- Holds the driven end of a ball screw in a robot's linear axis, and stops the carriage if it overruns. Two axes use it: 400 a year.
- Datum: inner face u = 0, centre plane v = 0, seat w = 0.
- Screw axis at w = 40. Its bearings are two angular contact 8 x 22 x 7 with a 0.5 mm shim; the 12 mm screw ends at u = 2.
- Held from below by two M5 screws at u = 8, v = ±15.
- A motor plate lies on the outer face at u = 16 and closes the bearings in; four M4 screws, 34 across and 32 high about the screw axis.
- Two 14 mm buffers with M4 studs on the inner face at v = ±16, w = 40.
- A cover rests on top at w = 62, with one M3 screw in the middle.
- Above w = 54 the slot is 47 wide.
- Loads: 250 N thrust; a crash of 7 J, stopped in 6 mm.

The bearing bore has to stand in line with the screw and at a true height over the foot, so the block is milled and bored from 6061 bar. It measures 44 x 16 x 62 mm, which leaves 1.5 mm each side in the slot.

The 22 mm H7 bore goes in from the outer face and is 14.5 mm deep: two bearings of 7 and the shim. The stack ends flush at nominal size, but each bearing may be up to 0.12 mm narrow. Thin shims are therefore added at assembly until it stands just proud, and the motor plate clamps the outer rings against a 1.5 mm shoulder. An 18 mm hole lets the screw through. All M4 threads run right through, for plate and buffers.

Thrust is no trouble; the crash is. 7 J over 6 mm averages 1,170 N at 40 mm height. With the M5 screws only 8 mm from the tipping edge, each sees 1,170 x 40 / 8 / 2 = 2.9 kN, and more at the peak. Their threads are therefore 14 mm deep, and they should be checked after a full-speed crash.

CAD program (FreeCAD, mm):

```python
"""Fixed block."""

import FreeCAD as App
import Part
from FreeCAD import Vector

LEFT = Vector(-1, 0, 0)
UP = Vector(0, 0, 1)
DOWN = Vector(0, 0, -1)
BOTH = (-1, 1)
PITCH = {2: 0.4, 3: 0.5, 4: 0.7, 5: 0.8, 6: 1, 8: 1.25}  # ISO 261, coarse
LEAD_IN = 0.5
SCREW_W = 40
BLOCK_T = 16
BLOCK_HALF = 22
BLOCK_H = 62
BLOCK_FOOT_V = 15
BLOCK_BOLTS = (34, 32)
BUFFER_V = 16
B608 = (8, 22, 7)
SHIM = 0.5


def grid(along, across, middle=(0, 0)):
    return [(middle[0] + a * along / 2, middle[1] + b * across / 2) for a in BOTH for b in BOTH]


def tapped(body, points, way, m, depth, blind=True):
    core, floor = round(m - PITCH[m] + 0.01, 1), depth + 2 * PITCH[m] + 0.5
    for p in points:
        body = body.cut(Part.makeCylinder(m / 2, depth, p, way))
        if blind:
            drill = Part.makeCylinder(core / 2, floor, p, way)
            tip = Part.makeCone(core / 2, 0, 0.3 * core, p + way * floor, way)
            body = body.cut(drill.fuse(tip))
    return body


def seat(body, points, way, d, depth, beyond=0, through=0):
    """An H7 bore with a lead-in; a smaller hole may run on beyond its shoulder."""
    for p in points:
        body = body.cut(Part.makeCylinder(d / 2, depth, p, way))
        body = body.cut(Part.makeCone(d / 2 + LEAD_IN, d / 2, LEAD_IN, p, way))
        if beyond:
            body = body.cut(Part.makeCylinder(beyond / 2, through, p, way))
    return body


PLATE_SCREWS = grid(*BLOCK_BOLTS, (0, SCREW_W))


def bearing_block():
    """Its inner face lies at u = 0. Its screws have 0.25 of play each way, and are tightened with the nut run up to it."""
    body = Part.makeBox(BLOCK_T, 2 * BLOCK_HALF, BLOCK_H, Vector(0, -BLOCK_HALF, 0))
    body = tapped(body, [Vector(BLOCK_T / 2, s * BLOCK_FOOT_V, 0) for s in BOTH], UP, 5, 14)
    body = tapped(body, [Vector(BLOCK_T / 2, 0, BLOCK_H)], DOWN, 3, BLOCK_H - SCREW_W - B608[1] / 2 + 0.5, blind=False)
    return tapped(body, [Vector(BLOCK_T, s * BUFFER_V, SCREW_W) for s in BOTH], LEFT, 4, BLOCK_T, blind=False)


part = bearing_block()
part = seat(part, [Vector(BLOCK_T, 0, SCREW_W)], LEFT, B608[1], 2 * B608[2] + SHIM, B608[1] - 4, BLOCK_T)
part = tapped(part, [Vector(BLOCK_T, *p) for p in PLATE_SCREWS], LEFT, 4, BLOCK_T, blind=False)

result = part.removeSplitter()
Part.show(result)
```
